This link joins a robot's shoulder drive to its elbow drive and hides the cables between them. Datum: its own centre line, with z = 0 on the shoulder axis.
- Shoulder end: face at z = 99, skin 142 mm. The spigot enters a 124 mm H7 neck with at least 0.02 mm play and is 15 long. Twenty radial M5 screws, 7 from the face.
- Elbow end: face at z = 530, skin 114 mm. The spigot enters a 100 mm H7 neck with at least 0.01 mm play and is 10 long. Twenty radial M3 screws, 4.5 from the face.
- At both ends the screws lie in pairs, ±7.5° about every 30° except 0° and 180°. A 4 mm dowel, half its 8 mm length sunk, lies at 180°, 4 from the face.
- A forearm of 42.5 mm radius folds past, 118 mm beside the centre line.
- Up to 459 N m in bending. 1,000 a year.

Two round ends of different size, and cables between them, ask for a hollow tapered tube. In one piece it needs no joints beyond the two given. I cast it in A356 in a metal die, round a sand core that is held through both open ends, then turn the spigots.

The outside runs from 142 to 114 mm by way of a 108.6 mm waist, which saves weight and gives the folding forearm more room. The wall there is 5 mm. Even if the full 459 N m reached the waist, the stress would be 459,000 / 40,300 = 11 MPa, so the wall is ample.

The ends are thicker, because the radial screws need thread: 11 mm of wall for the M5 and 8.5 mm for the M3. That leaves openings of 102 and 83 mm for core and cables. Each dowel hole is blind and 4 mm deep, so the dowel is pressed to its floor and cannot drop inward.

CAD program (build123d, mm):

```python
"""Upper arm."""

import functools
from build123d import *

UPPER_ARM = 607
LEAD_IN = 0.5
CORE_PRINT = 25  # how far a cored hollow runs on past an opening
DOWEL, DOWEL_ANGLE, DOWEL_LINE = (4, 8), 180, 4  # the pin that clocks a link, half of it in its spigot, and how far it stands from the shoulder
JOURNAL_RAMP = 2
CAM_NUT = (4, 4)
BAND_WALL, BAND_STRETCH = 2, 1.01
EARTH_RISE = 6
GAUGE_WAY = 6
XT60 = dict(name="XT60", plus=-3.6, length=13.5, height=4.2, wire=3.4, clamp_name="Large", clamp=(20, 10), bus=10.2, earth=10.2, lay=("minus", "plus", "bus", "earth"))
XT30 = dict(name="XT30", plus=2.5, length=7.5, height=2.6, wire=2.4, clamp_name="Small", clamp=(14.5, 9.2), bus=6.6, earth=0, lay=("bus", "plus", "minus", "earth"))
BOARD = 1.6
READER = 2
MAGNET_RING = 4
AIR_GAP = 0.5
DECK = 4
RECESS = 2
SPRING_ROOM = 1


class JointSize:
    """One size of servo joint. z runs from the face of its output flange toward its cover, x along its branch."""

    def __init__(self, **sizes):
        self.__dict__.update(sizes)
        self.z_top = self.out + self.top
        self.neck_r = self.r - BAND_WALL
        self.band_r = round(self.neck_r / BAND_STRETCH, 1)
        self.spigot_length = self.band + 1
        self.z_ring = self.collar - RECESS
        self.z_race = self.z_ring + self.ring_width
        self.z_brim = self.z_race + self.race_width + 1
        self.z_adapter = self.z_brim + self.brim
        self.z_can = self.z_adapter + self.adapter
        self.z_shoulder = self.z_can + self.can_flange
        self.z_rib = self.z_shoulder + self.rib
        self.z_front_bearing = self.z_can + RECESS - self.front_bearing[2]
        self.z_seal = self.z_front_bearing - JOURNAL_RAMP / 2 - self.seal[2]
        self.z_nose = self.z_ring - self.nose_seal[2] - 1
        self.z_nut = self.z_ring + 1
        self.z_cam = self.z_nut + CAM_NUT[1]
        self.z_cam_shoulder = self.z_race + 3
        self.z_stack = self.z_shoulder + 0.5 + self.winding
        self.z_rear_bearing = self.z_stack + self.stack + self.winding + 1.5
        self.z_brake = self.z_rear_bearing + self.bearing[2] + SPRING_ROOM + 2
        self.z_rim = self.z_brake - RECESS
        self.z_motor_ring = self.z_brake + self.brake[1] + 1
        self.z_deck = self.z_motor_ring + MAGNET_RING + AIR_GAP + READER
        self.z_output_ring = self.z_deck + DECK + READER + AIR_GAP
        self.z_tube_end = self.z_output_ring + MAGNET_RING + 0.5
        self.z_board = self.z_rim + self.board_pillar
        self.z_earth = self.z_board + EARTH_RISE
        self.z_carrier_screw = self.z_rim - 4.5 + self.carrier_screw
        self.z_well = self.z_board + BOARD + self.cover_pillar
        self.z_ring_screw = self.z_race + 1.5 * self.screw - self.ring_screw
        self.z_tube = 1 - self.spigot_length
        self.tube_bore = self.tube[0] - 2 * self.tube[1]
        self.deck_r = self.brake[0] / 2 + 1
        self.gauge_r = (self.bore - GAUGE_WAY) / 2 - 0.1
        self.neck_angles = [360 * k / self.screws + side * 90 / self.screws for k in range(self.screws) if k % (self.screws // 2) for side in (-1, 1)]
        self.reader_screw_r = self.encoder / 2 + 4.5


LARGE = JointSize(
    r=71, out=85, branch=85, band=14, top=103, belly=74, belly_at=18, top_r=66.5, seam=57.5, slant=25.5, crotch=82, panel=84,
    name="Large", wall=5, tongue_depth=3.5, rib=16, fit=0.02, spigot=124, spigot_wall=11, neck_screw=(5, 16), neck_line=7, collar=5.5, dust_seal=8,
    gear=32, ratio=120, bore=134, ring=110, teeth=82, ring_width=17, ring_circle=100, race=109, race_width=22, roller=8, brim=4,
    gear_circle=124, screw=5, screws=12, gear_screw=50, ring_screw=40, ring_seal=(86, 1.5), brim_seal=(112, 1.5),
    adapter=8, can=110, can_flange=5, stator=104, rotor=66, stack=30, winding=7, watts=900, torque=3.6, amps=21, phase_wire=3,
    front_bearing=(40, 62, 12), front_bearing_name="6908", bearing=(35, 55, 10), bearing_name="6907", seal=(38, 50, 7), nose_seal=(30, 40, 5),
    cam_seat=34, cam_flats=31, rotor_seat=40, hub=34, flats=31, tail=30, shaft_bore=26, window=(38, 24, 8),
    brake=(80, 22, 72), brake_screw=30, brake_torque=5, encoder=46, tube=(25, 1), tube_bearing=(25, 32, 4), tube_bearing_name="6705",
    carrier_screw=40, heat_boss=40, pillar_r=49, board_pillar=48, cover_pillar=13, board_r=58, socket_r=50, notch=(40, 9), lane=30, drop_r=60, branch_bus=(32.5, -11.5),
    branch_plug=XT60, tube_plug=XT60, hand=1, bush_lane=5, rated=280, peak=459, speed=120,
    grams=dict(flexspline=230, ring=520, cam=400, inner=640, outer=760, stator=1350, rotor=470, brake=640, disc=70))
MEDIUM = JointSize(
    r=57, out=66, branch=68, band=9, top=77, belly=58.5, belly_at=2, top_r=55, seam=39, slant=26, crotch=63, panel=68,
    name="Medium", wall=4.5, tongue_depth=2.5, rib=13, fit=0.01, spigot=100, spigot_wall=8.5, neck_screw=(3, 12), neck_line=4.5, collar=4.5, dust_seal=6,
    gear=25, ratio=100, bore=106, ring=85, teeth=64, ring_width=14, ring_circle=76, race=85, race_width=18, roller=6, brim=4,
    gear_circle=97, screw=4, screws=12, gear_screw=40, ring_screw=30, ring_seal=(66.5, 1), brim_seal=(87, 1),
    adapter=5, can=88, can_flange=3, stator=82, rotor=56, stack=20, winding=5, watts=630, torque=2, amps=15, phase_wire=2.4,
    front_bearing=(30, 42, 7), front_bearing_name="6806", bearing=(25, 37, 7), bearing_name="6805", seal=(28, 35, 4), nose_seal=(22, 30, 4),
    cam_seat=24, cam_flats=22.5, rotor_seat=28, hub=24.5, flats=22.5, tail=22, shaft_bore=18, window=(27, 24, 8),
    brake=(68, 14, 61), brake_screw=20, brake_torque=2.5, encoder=38, tube=(17, 1), tube_bearing=(17, 23, 4), tube_bearing_name="6703",
    carrier_screw=30, heat_boss=38, pillar_r=39.5, board_pillar=37, cover_pillar=9, board_r=46, socket_r=40, notch=(31, 6.5), lane=23.5, drop_r=47.5, branch_bus=(26.5, -11.5),
    branch_plug=XT60, tube_plug=XT30, hand=-1, bush_lane=3.5, rated=140, peak=204, speed=180,
    grams=dict(flexspline=130, ring=240, cam=200, inner=310, outer=400, stator=520, rotor=270, brake=310, disc=30))
UPPER_ARM_ENDS = (LARGE.branch + LARGE.band, UPPER_ARM - MEDIUM.branch - MEDIUM.band)
UPPER_ARM_ROWS = ((LARGE.r, UPPER_ARM_ENDS[0]), (67.5, 150), (62.5, 215), (58, 275), (55.3, 340), (54.3, 410), (55, 480), (MEDIUM.r, UPPER_ARM_ENDS[1]))
UPPER_ARM_WALL = 5


def chamfered(points):
    """A closed outline of (r, z); a third number breaks that corner by so much."""
    out = []
    for before, corner, after in zip([points[-1], *points], points, [*points[1:], points[0]]):
        here = Vector(corner[:2])
        cut = [here + (Vector(p[:2]) - here).normalized() * corner[2] for p in (before, after)] if corner[2:] else [here]
        out += [(round(p.X, 4), round(p.Y, 4)) for p in cut]
    return out


def half_section(points):
    return Plane.XZ * Face(Wire.make_polygon(chamfered(points)))


def curved_section(rows, corners):
    """A half section whose wall is a curve through rows, closed by straight lines through corners."""
    wall = Edge.make_three_point_arc(*rows) if len(rows) == 3 else Edge.make_spline([Vector(p) for p in rows])
    return Plane.XZ * Face(Wire([wall, *Wire.make_polygon([rows[-1], *corners, rows[0]], close=False).edges()]))


def radial(r, angles, z):
    """Places round a spigot, at radius r, with z pointing outward."""
    return [Rot(0, 0, a) * Pos(r, 0, z) * Rot(0, 90, 0) for a in angles]


def neck_holes(j, r):
    """A pair about every 30 degrees, but none at 0 or at the dowel. Their screws clamp the neck onto the spigot, and carry the link's torque and bending."""
    return radial(r, j.neck_angles, -j.neck_line)


def dowel_hole(j):
    """The mouth of a blind H7 hole in a spigot. Its one dowel only clocks the link, so that it fits one way."""
    return radial(j.spigot / 2, [DOWEL_ANGLE], -DOWEL_LINE)[0]


def drilled(d, depth, point=0.18):
    """A blind hole under z = 0 that ends in the drill's point, so many diameters long."""
    return Solid.revolve(half_section([(0, 0), (d / 2, 0), (d / 2, -depth), (0, -depth - point * d)]), 360, Axis.Z)


def dowel_bore():
    """The dowel is pressed to its floor."""
    return drilled(DOWEL[0], DOWEL[1] / 2, 0.29)


def spigot_section(j):
    """The end of a tube that goes into a neck, from its shoulder at z = 0."""
    r, inside = (j.spigot - j.fit) / 2, j.spigot / 2 - j.spigot_wall
    return [(inside, -j.spigot_length), (r, -j.spigot_length, LEAD_IN), (r, 0), (inside, 0)]


@functools.cache
def spigot(j):
    with BuildPart() as part:
        revolve(half_section(spigot_section(j)))
        with Locations(*neck_holes(j, j.spigot / 2)):
            Hole(j.neck_screw[0] / 2, j.spigot_wall + 1)
        with Locations(dowel_hole(j)):
            add(dowel_bore(), mode=Mode.SUBTRACT)
    return part.part


def tube_room(j, z, way):
    """Where a tube's hollow narrows into the spigot at z."""
    inside = j.spigot / 2 - j.spigot_wall
    return [(inside, z - way * 4), (inside, z + way * (j.spigot_length + CORE_PRINT)), (0, z + way * (j.spigot_length + CORE_PRINT))]


@functools.cache
def upper_arm_room():
    foot, head = UPPER_ARM_ENDS
    rows = [(LARGE.r - UPPER_ARM_WALL - 1, foot + 14), *[(r - UPPER_ARM_WALL, z) for r, z in UPPER_ARM_ROWS[1:-1]], (MEDIUM.r - UPPER_ARM_WALL - 0.7, head - 16)]
    return Solid.revolve(curved_section(rows, [*tube_room(MEDIUM, head, 1), *tube_room(LARGE, foot, -1)[::-1]]), 360, Axis.Z)


@functools.cache
def upper_arm_skin():
    return Solid.revolve(curved_section(UPPER_ARM_ROWS, [(0, UPPER_ARM_ENDS[1]), (0, UPPER_ARM_ENDS[0])]), 360, Axis.Z)


UPPER_ARM_FOOT, UPPER_ARM_HEAD = Pos(0, 0, UPPER_ARM_ENDS[0]), Pos(0, 0, UPPER_ARM_ENDS[1]) * Rot(180, 0, 0)

with BuildPart() as part:
    add(upper_arm_skin())
    add(upper_arm_room(), mode=Mode.SUBTRACT)
    add(UPPER_ARM_FOOT * spigot(LARGE))
    add(UPPER_ARM_HEAD * spigot(MEDIUM))

result = part.part
```
